The outside of an octagonal plywood cabinet, 343 mm across flats with 8 mm corner radii, needs a durable skin that hides eight mitres. It lies between two panel rims 134 mm apart, which stand 3.5 mm above the plywood, and a plinth hides most of the underside. From the front rim it must let through: 2.9 mm screws at 129.5 mm, in the middle of every side but the bottom; three 17 mm cord and fuse openings at 42 mm on the lower left side, 26 mm apart; and, underneath (to the right seen from the front, back), 4 mm screws at (±36, 25) and (±20, 117) and pairs of 2 mm leads at (±40, 45) and (8, 101). Output is 300 cabinets a year.

One strip of 0.5 mm leatherette, 134 mm wide and about 1.14 m long, goes round the whole cabinet. It bends easily over the 8 mm corners, and a single piece hides every mitre. The rims still stand 3 mm above it, so its cut edges are covered and cannot be picked up.

Any strip has a joint somewhere. I put it in the middle of the underside, where the plinth hides it, with a 0.5 mm gap so that the ends need not be trimmed to meet exactly.

The holes match what passes through them: 3.2 mm for the seven back screws, 17 mm at the three openings, 4.5 mm for the plinth screws and 6 mm for the leads. A screw turning in a tight hole would catch and wrinkle the leatherette.

CAD program (FreeCAD, mm):

```python
"""Covering, with its front edge at z = 0, z running back and +x to the left seen from the front.

The places listed below are measured from the front panel's face, RIM ahead of that edge, with x to the right.
"""

import FreeCAD as App
import Part
from FreeCAD import Vector
import math

SIDES = 8
CORNER = 360 / SIDES
MITRE = CORNER / 2
APOTHEM = 175
DEPTH = 140
RIM = 3  # the panels' rims are this thick and stand this far beyond the covering
BACK_T = 12
COVER_T = 0.5
CORNER_R = 8
SHELL = APOTHEM - RIM - COVER_T
WALL_L = DEPTH - 2 * RIM
BACK_Y = DEPTH - BACK_T
BACK_SCREW_Y = BACK_Y + (BACK_T - RIM) / 2
BACK_SCREW_SIDES = [k for k in range(SIDES) if k != SIDES / 2]
INLET_SIDE = 5  # the cords enter by the lower left wall
SEAM = 0.5
PLINTH_SCREWS = [(way * x, y) for x, y in ((36, 28), (20, 120)) for way in (-1, 1)]
CLEAR_29 = 3.2
CLEAR_M4 = 4.5
BOARD_Y = 45
INLETS = (-26, 0, 26)
INLET_D = 17
DUCT_W = 6
DUCT_Y = 48
DUCT_HOLES = [(-40, DUCT_Y), (40, DUCT_Y), (8, 104)]


def octagon(apothem, corner):
    radius = apothem / math.cos(math.radians(MITRE))
    angles = [math.radians(MITRE + k * CORNER) for k in range(SIDES)]
    points = [Vector(radius * math.cos(a), radius * math.sin(a), 0) for a in angles]
    outline = Part.makePolygon(points + points[:1])
    prism = Part.Face(outline).extrude(Vector(0, 0, WALL_L))
    uprights = [e for e in prism.Edges if e.BoundBox.ZLength > WALL_L / 2]
    return prism.makeFillet(corner, uprights)


def drills(side, d, places):
    return [
        Part.makeCylinder(
            d / 2, RIM, Vector(x, SHELL + RIM / 2, y - RIM), Vector(0, -1, 0)
        ).rotated(Vector(0, 0, 0), Vector(0, 0, 1), side * CORNER)
        for x, y in places
    ]


covering = octagon(SHELL + COVER_T, CORNER_R + COVER_T).cut(octagon(SHELL, CORNER_R))
covering = covering.cut(
    Part.makeBox(SEAM, RIM, WALL_L, Vector(-SEAM / 2, -SHELL - RIM / 2, 0))
)
for k in BACK_SCREW_SIDES:
    covering = covering.cut(drills(k, CLEAR_29, [(0, BACK_SCREW_Y)]))
covering = covering.cut(drills(INLET_SIDE, INLET_D, [(x, BOARD_Y) for x in INLETS]))
for d, places in ((CLEAR_M4, PLINTH_SCREWS), (DUCT_W, DUCT_HOLES)):
    covering = covering.cut(drills(SIDES / 2, d, places))

result = covering
Part.show(result)
```
